Design the running surface of a load roller for an indoor pallet truck.

It goes on a steel hub, 64 mm in diameter and 104 mm wide, which is turned in our shop; you may change the shape of its rim to a depth of 2 mm. The axle sits 40 mm above the floor with the forks down, and that sets the outside diameter. The lever's arms leave 108 mm between them.

One roller carries up to 6.1 kN on concrete at 1.2 m/s, which is 286 rpm. When the truck turns sharply the roller is also scrubbed sideways with about 3 kN. It must not mark the floor or come loose from the hub. We use 600 a year.

The axle height gives an 80 mm outside diameter, so 8 mm of tread lies on the hub. Thermoplastic polyurethane takes the load and is kind to floors. It is injection moulded straight onto the primed hub, which needs one simple mould for 600 a year.

The sideways scrub is what could strip it. I don't rely on the bond alone: three rings inside the tread, 3 mm wide and 1.5 mm deep, fill grooves in the hub. The floor pushes only at the bottom, and through 8 mm of tread that spreads over some 30 mm of the hub's rim. There the rings offer 3 x 30 x 3 = 270 mm² in shear, so 3 kN makes about 11 MPa. A grade with a tensile strength of 40 MPa or more stands roughly 20 MPa in shear, so the rings hold if the bond lets go, with a margin of about two.

The tread is 104 mm wide, flush with the hub and 2 mm clear of each arm. Its edges have a 4 mm radius, so they don't tear as the roller is dragged round. That leaves 96 mm flat on the floor, or 64 N per mm.

CAD program (build123d, mm):

```python
"""Roller tread."""

import math
from build123d import *

ROLLER_D = 80
ROLLER_W = 104
ROLLER_CORE = 64
TREAD_KEYS, TREAD_KEY = (-20, 0, 20), (3, 1.5)  # grooves in the hubs that the treads fill: places; width and depth


def outline(points, mode=Mode.ADD):
    """A polygon in the open sketch. A third number rounds that corner, or chamfers it if negative."""
    corners, spots = [], [Vector(*p[:2]) for p in points]
    for k, p in enumerate(points):
        here, size = spots[k], p[2] if len(p) > 2 else 0
        back, on = (spots[k - 1] - here).normalized(), (spots[(k + 1) % len(spots)] - here).normalized()
        half = math.radians(back.get_angle(on)) / 2
        run = size / math.tan(half) if size > 0 else -size
        crest = here + (back + on).normalized() * (size / math.sin(half) - size) if size > 0 else None
        corners.append((here + back * run, crest, here + on * run))
    edges = []
    for (start, crest, end), after in zip(corners, corners[1:] + corners[:1]):
        if crest is not None:
            edges.append(Edge.make_three_point_arc(start, crest, end))
        for a, b in ([(start, end)] if crest is None else []) + [(end, after[0])]:
            if (b - a).length > 1e-6:
                edges.append(Edge.make_line(a, b))
    add(Face(Wire(edges)), mode=mode)


def tread_seat(core, width):
    """Points of a hub's rim with its grooves, falling in z."""
    r, (wide, deep) = core / 2, TREAD_KEY
    grooves = [p for z in TREAD_KEYS[::-1] for p in ((r, z + wide / 2), (r - deep, z + wide / 2), (r - deep, z - wide / 2), (r, z - wide / 2))]
    return [(r, width / 2), *grooves, (r, -width / 2)]


core = ROLLER_CORE
outside = ROLLER_D
width = ROLLER_W

with BuildPart() as tread:
    with BuildSketch(Plane.XZ):
        outline([(outside / 2, -width / 2, 4), (outside / 2, width / 2, 4), *tread_seat(core, width)])
    revolve(axis=Axis.Z)

result = tread.part
```
